If a robot overruns its swing at full speed, something has to take 9 kJ, once, and then be replaced. A sliding toggle on a fixed 48 mm round bar meets a cast lug at each end of its travel. Design the piece between toggle and lug. It rides on the toggle's flank, round the bar. With the toggle at its end position, 85 mm remain between flank and lug, and the piece should just touch there.

The same force goes into the base casting, so it should stay even through the stroke, without a high first peak. The piece must not jam on the bar in normal sliding. Two per robot, 400 a year, indoors.

A steel tube that folds up lengthwise gives a long, fairly even force, where a rubber buffer of this length could not hold 9 kJ. A 57 x 4 mm tube in S235 yields at about π x 53 x 4 x 235 = 157 kN. At a mean of 150 kN it needs 60 mm to absorb 9 kJ, which leaves 25 mm of the 85 mm length for the folded metal.

The 49 mm bore clears the bar by 0.5 mm all round. That is at nominal size. Plain tube may be 1% under in diameter and 10% over in wall, and its bore is then only 56.4 - 8.8 = 47.6 mm, which does not go over the bar. So any bore under 49 mm is turned out to 49 mm. The tube then slides freely, and the bar keeps it straight while it folds.

Four 10 mm holes round the wall, 20 mm from the end that meets the lug, weaken one ring so that the first fold starts there at a lower peak.

The tube is sawn to length, bored to 49 mm where it is tighter, drilled in a jig and deburred inside, so a spare costs little. It is blackened after it has been welded to the toggle.

The model, in FreeCAD:

```python
"""Crush tube."""

import FreeCAD as App
import Part
from FreeCAD import Vector

Y = Vector(0, 1, 0)
Z = Vector(0, 0, 1)
crush_d, crush_wall, crush_l = 57, 4, 85  # such a tube folds at about 150 kN over 60 mm, which takes the 9 kJ of the loaded arm at full speed; it is then renewed
hole_d = 10

outside = Part.makeCylinder(crush_d / 2, crush_l)
bore = Part.makeCylinder(crush_d / 2 - crush_wall, crush_l + 2, Vector(0, 0, -1))
crush_tube = outside.cut(bore)

# the holes start the first fold
hole = Part.makeCylinder(hole_d / 2, crush_wall + 2, Vector(0, crush_d / 2 - crush_wall - 1.5, crush_l - 20), Y)
holes = [hole.rotated(Vector(0, 0, 0), Z, a) for a in (0, 90, 180, 270)]

result = crush_tube.cut(holes)
Part.show(result)
```
